On the roof of a toy patrol vehicle sits a small housing, open toward the front, and this part closes it so that it reads as a blue warning lamp; nothing lights up behind it. Take the wheelbase's middle as x 0 and the ground as z 0, in mm. The opening lies at x 23 and leans back 3 degrees. It is 11.2 wide outside at its top, at z 87.3, and its sides lean in by 14 degrees; the housing's roof rises forward by 13 degrees, its walls are 1.4 thick, and it has no floor. Below, the body's windscreen passes x 23 at z 78.8 and falls away forward by 10 degrees. The lens may stand up to 4 mm ahead of the opening. It must stay on in a fall of 0.85 m, and 100,000 are needed a year.

The part sits high and takes knocks, and it should look like a lamp. Polycarbonate is tough, takes a blue tint and copies a polished cavity, so I mould it in that.

The face continues the housing's outline and stands 2.4 mm ahead of the opening. Its front edges have a 0.5 mm chamfer, except along the bottom. Behind the face a spigot enters the housing by about 2 mm. It is set in 1.5 mm from the outline, so it clears the 1.4 mm walls by 0.1 mm, places the lens sideways and upward, and gives the glue a surface out of sight. No floor holds the lens up while the glue sets, so it is glued with the housing upside down and the opening raised by 45 degrees. Its weight then holds the spigot on the inside of the roof and the face on the edge of the opening. Without that tilt it would tip out, as most of it stands ahead of the opening.

A pocket 7 mm wide and 3.2 mm high is cored from behind. It leaves about 1.5 mm of face, which keeps the thick middle from sinking. The underside follows the windscreen's slope and stays 0.25 mm clear, so the lens seats on the housing and not on the body.

The model, in build123d:

```python
"""Beacon lens."""

from math import cos, radians, sin, tan
from build123d import *

DRAFT = 0.6
NOSE_HIGH = Vector(80, 14.8, 68.9)
PEAK = Vector(18.5, 25.2, 79.6)
FAIRING_FRONT, FAIRING_TOP, FAIRING_FOOT, FAIRING_LEAN = 23, [(22.6, 87.3), (8.6, 84.1)], (0.8, 74.9), 14
FAIRING_HALF, LENS_THICK = 5.6, 2.4  # half the width at the top


def across(p):
    return Vector(p.X, -p.Y, p.Z)


def block(x, y, length, width, z0, z1, draft=DRAFT):
    """A drafted rectangle, full size at z0."""
    less = 2 * abs(z1 - z0) * tan(radians(draft))
    rims = [Wire.make_rect(length - d, width - d, Plane((x, y, z))) for d, z in ((0, z0), (less, z1))]
    return Solid.make_loft(rims, ruled=True)


def facet(a, b, c=None):
    """The plane through three corners, or through two and across the toy; it faces outward."""
    normal = (b - a).cross(c - a if c else Vector(0, 1, 0)).normalized()
    return Plane(a, z_dir=normal if normal.dot(a - Vector(0, 0, 45)) > 0 else -normal)


def wall_plane(point, turn, draft):
    """An upright face that looks along the angle turn in plan and leans out by the draft."""
    t, d = radians(turn), radians(draft)
    return Plane(point, z_dir=(cos(t) * cos(d), sin(t) * cos(d), -sin(d)))


def trimmed(solid, planes, inset):
    """What lies behind the planes and their mirror images, by the inset."""
    with BuildPart() as form:
        add(solid)
        for plane in planes:
            split(bisect_by=plane.offset(-inset), keep=Keep.BOTTOM)
            if abs(plane.z_dir.Y) > 0.01:
                split(bisect_by=Plane(across(plane.origin), z_dir=across(plane.z_dir)).offset(-inset), keep=Keep.BOTTOM)
    return form.part


SCREEN_FACE = facet(NOSE_HIGH, PEAK)


def fairing_form(inset=0.0, front=FAIRING_FRONT):
    """The housing behind the beacon."""
    nose, back = (Vector(x, 0, z) for x, z in FAIRING_TOP)
    foot = Vector(FAIRING_FOOT[0], 0, FAIRING_FOOT[1])
    flank = wall_plane(nose + Vector(0, FAIRING_HALF, 0), 90, -FAIRING_LEAN)
    tail = Plane(back, z_dir=(foot.Z - back.Z, 0, back.X - foot.X))
    form = trimmed(Solid.make_box(50, 30, 24, Plane((-15, -15, 70))), [facet(nose, back), tail, flank], inset)
    return trimmed(form, [lens_joint(front - FAIRING_FRONT)], 0)


def lens_joint(ahead=0.0):
    return wall_plane(Vector(FAIRING_FRONT + ahead, 0, PEAK.Z), 0, -3)


with BuildPart() as lens:
    add(fairing_form(0, FAIRING_FRONT + LENS_THICK))
    chamfer(lens.faces().sort_by(Axis.X)[-1].edges().sort_by(Axis.Z)[1:], 0.5)
    split(bisect_by=lens_joint(0.05), keep=Keep.TOP)
    add(trimmed(fairing_form(1.5, FAIRING_FRONT + 1), [Plane((FAIRING_FRONT - 2, 0, 0), z_dir=(-1, 0, 0))], 0))  # spigot
    split(bisect_by=SCREEN_FACE.offset(0.25), keep=Keep.TOP)
    add(Pos(FAIRING_FRONT - 3, 0, 82.2) * Rot(0, 90, 0) * block(0, 0, 3.2, 7, 0, 3.8, 2), mode=Mode.SUBTRACT)

result = lens.part
```
